A pool robot needs at least 0.55 kg of weight low in its sealed housing, to keep its wheels firmly on the pool floor. Four equal plates, stacked 8 mm high in all, are to give it. Datum: the housing's axis.

The housing is round, 120 mm across inside at its floor, with a small round in the corner. Four plastic posts of 7.2 mm stand at (±26, ±37) mm and must pass through the stack. A charging pocket rises from the floor, centred on (45, 23) and turned 34 degrees. It takes up 13.4 mm along that direction and 17.9 mm across it. A battery cradle is screwed to the posts on top of the stack and holds it down.

The space is dry and has a desiccant bag. There is no load but the weight. Cost counts, as we need 200,000 plates a year.

Steel is the cheapest dense material for this, and the zinc coat is enough in a dry housing. Each plate is a 2 mm disc of 112 mm, which leaves 4 mm to the housing's wall and stays clear of the corner's round. It weighs about 9,370 mm² x 2 mm x 7.85 mg/mm³ = 147 g, so four give 0.59 kg.

I keep to thin plates because they can be blanked in a small press. The cut edge is some 470 mm long. At 300 MPa shear strength, 2 mm needs about 280 kN, while one 8 mm plate would need four times that.

Four 8 mm holes pass the posts with 0.4 mm all round. A notch 23 mm wide in the rim clears the charging pocket, by 0.8 mm on its inner side, and its outer corners are rounded by 2 mm. A compound die pierces and blanks the plate in one stroke, so holes and outline stay true to each other.

CAD program (build123d, mm):

```python
"""Ballast plate."""

from functools import cache
from math import hypot
from build123d import *

SOCKET = Pos(45, 23) * Rot(0, 0, 34)
BALLAST_D = 112
BALLAST_THICK = 2
BALLAST_HOLE = 8
BALLAST_NOTCH = (43, 11.5)
POSTS = [(x, y) for x in (-26, 26) for y in (-37, 37)]


def ballast_outline():
    """Its notch clears the charging pocket."""
    with BuildSketch() as plate:
        Circle(BALLAST_D / 2)
        with Locations(SOCKET * Pos(BALLAST_NOTCH[0] - SOCKET.position.length, 0)):
            RectangleRounded(30, 2 * BALLAST_NOTCH[1], 2, align=(Align.MIN, Align.CENTER), mode=Mode.SUBTRACT)
        fillet([v for v in vertices() if v.X > 0 and v.Y > 1 and hypot(v.X, v.Y) > BALLAST_D / 2 - 0.1], 2)
    return plate.sketch


@cache
def make_ballast_plate():
    with BuildPart() as plate:
        extrude(ballast_outline(), BALLAST_THICK)
        with Locations(*POSTS):
            Hole(BALLAST_HOLE / 2)
    return plate.part


result = make_ballast_plate()
```
